- Needed: the pivot on which a body-worn arm support swings at the shoulder, five a year.
- Heights are from the top face of its aluminium base.
- The base has an 8 mm bore from 0 down to -11, then a recess 12.5 mm wide down to its underside at -13.
- A plate lies against that underside. An M4 screw comes up through it and reaches z = -6.
- Above the base turns an arm with two plastic bushes of 8.04 mm bore. Arm and bush flanges stack to 14.0 mm and need about 0.3 mm of end play.
- A cap closes the stack. It has an 8 mm recess, 1 mm deep, and is held by an M4 screw that reaches down to z = 9.3.
- Load: 81 N upward at 43 mm from the axis, and 3.8 N m at right angles to that, so 5.2 N m where the post leaves the base; up to 17 N m when the wearer fights the drive. Slow swinging by hand, near sweat.

Bending peaks at the base's top face, so the post is solid there: the two M4 holes end at z = 5.9 and -3.6. On 7.96 mm diameter, 5.2 N m gives 105 MPa, which 303 stainless carries. The forced 17 N m gives about 340 and may leave a slight set; that needs a proof load. The steel needs no plating against sweat.

The journal is 7.96 mm, a running fit in the bushes. Below the face it grows to 8.03 mm, a press fit of 0.03 mm in the bore. It goes in from below until its 12 mm flange seats, so an upward pull can't draw it out.

The post ends at 15.3 mm, on the floor of the cap's recess. That puts the cap's underside at 14.3 mm and gives the 0.3 mm of play by length alone, however hard the screw is tightened. Journal, press seat and flange are turned in one chucking, so the arm runs true to the base.

The model, in FreeCAD:

```python
"""Swing post. It is solid where it leaves the base."""

import FreeCAD as App
import Part
from FreeCAD import Vector

PITCH = {2: 0.4, 2.5: 0.45, 3: 0.5, 4: 0.7, 5: 0.8, 6: 1, 8: 1.25}
TAP_DRILL = {2: 1.6, 2.5: 2.05, 3: 2.5, 4: 3.3, 5: 4.2, 6: 5, 8: 6.8}
LEAD = 0.3
BASE_T = 7
FOOT_T = 6
FLANGE_T = 1
KNUCKLE_T = 12
POST_D, POST_PRESS, POST_FLANGE, POST_FLANGE_T, POST_PILOT, POST_DEEP = 7.96, 8.03, 12, 2, 1, 8  # pressed into the base from below
SWING_PLAY = 0.3  # end play of the bushed knuckle between base and cap
POST_SEAT = KNUCKLE_T + 2 * FLANGE_T + SWING_PLAY
UP = Vector(0, 0, 1)


def turned(profile):
    """A solid of revolution about Z from (radius, z) corners."""
    points = [Vector(r, 0, z) for r, z in profile]
    face = Part.Face(Part.makePolygon(points + points[:1]))
    return face.revolve(Vector(0, 0, 0), UP, 360)


def drilled_depth(m, depth):
    return depth + 2 * PITCH[m]


def tapped(m, depth, at, direction):
    """A blind thread with its tapping hole."""
    thread = Part.makeCylinder(m / 2, depth, at, direction)
    drill = Part.makeCylinder(TAP_DRILL[m] / 2, drilled_depth(m, depth), at, direction)
    return thread.fuse(drill)


SOLE = -BASE_T - FOOT_T


def post_profile():
    top, collar = POST_SEAT + POST_PILOT, SOLE + POST_FLANGE_T
    return [(0, top), (POST_D / 2 - LEAD, top), (POST_D / 2, top - LEAD), (POST_D / 2, 0), (POST_PRESS / 2, -0.5), (POST_PRESS / 2, collar),
            (POST_FLANGE / 2, collar), (POST_FLANGE / 2, SOLE), (0, SOLE)]


post = turned(post_profile())
post = post.cut(tapped(4, POST_DEEP, Vector(0, 0, POST_SEAT + POST_PILOT), -UP))
post = post.cut(tapped(4, POST_DEEP, Vector(0, 0, SOLE), UP))

result = post
Part.show(result)
```
